In a claw for sacks, a pair of links shuts each jaw by pushing on two of these parts, which turn the jaw's shaft. The shaft's axis is the datum.

- Shaft: steel, 34 mm in diameter; the part is fixed on it for good.
- Link pin: 12 mm, parallel to the shaft and 44 mm from it. It passes through the part and doesn't turn in service.
- The link runs beside the part on a flanged bush, 20 mm across the flange, which bears on the part's flat face.
- Force at the pin: up to 6.1 kN, of which 5.0 kN acts square to the line from shaft to pin.
- The jaw turns by 46°.
- Dust and knocks are normal.
- 1,200 a year.

A flat lever is enough, so it is laser-cut from 6 mm S355 plate, which also welds well to the shaft. It tapers from a 22 mm radius round the shaft to 14 mm round the pin, joined by straight tangents.

The highest bending is where the arm leaves the shaft: 5.0 kN × 27 mm on a section 38 mm deep and 6 mm thick gives about 94 MPa. The pin presses on its hole with 6.1 kN / (12 × 6 mm²), or 85 MPa.

The shaft hole is 34.3 mm, so the plate slides on easily before welding, and nearly 5 mm of plate remains around it for the fillet. The pin hole is a close 12 mm. The 14 mm end backs the bush's 20 mm flange all round.

CAD program (FreeCAD, mm):

```python
"""Crank."""

import math

import FreeCAD as App
import Part
from FreeCAD import Vector

JAW_WAIST = (34, 89)
TINE_T = 6
TINE_ROOT_R = 24
CRANK_R = 44
LINK_R = 14
LINK_PIN_D = 12

lean = math.acos((TINE_ROOT_R - 2 - LINK_R) / CRANK_R)
big, small = [
    [Vector(-side * r * math.sin(lean), y + r * math.cos(lean), 0) for side in (1, -1)]
    for y, r in ((0, TINE_ROOT_R - 2), (CRANK_R, LINK_R))
]
outline = Part.Wire([
    Part.Arc(big[0], Vector(0, 2 - TINE_ROOT_R, 0), big[1]).toShape(),
    Part.LineSegment(big[1], small[1]).toShape(),
    Part.Arc(small[1], Vector(0, CRANK_R + LINK_R, 0), small[0]).toShape(),
    Part.LineSegment(small[0], big[0]).toShape(),
])
crank = Part.Face(outline).extrude(Vector(0, 0, TINE_T))
crank = crank.cut(Part.makeCylinder(JAW_WAIST[0] / 2 + 0.15, TINE_T + 2, Vector(0, 0, -1)))
crank = crank.cut(Part.makeCylinder(LINK_PIN_D / 2, TINE_T + 2, Vector(0, CRANK_R, -1)))

result = crank
Part.show(result)
```
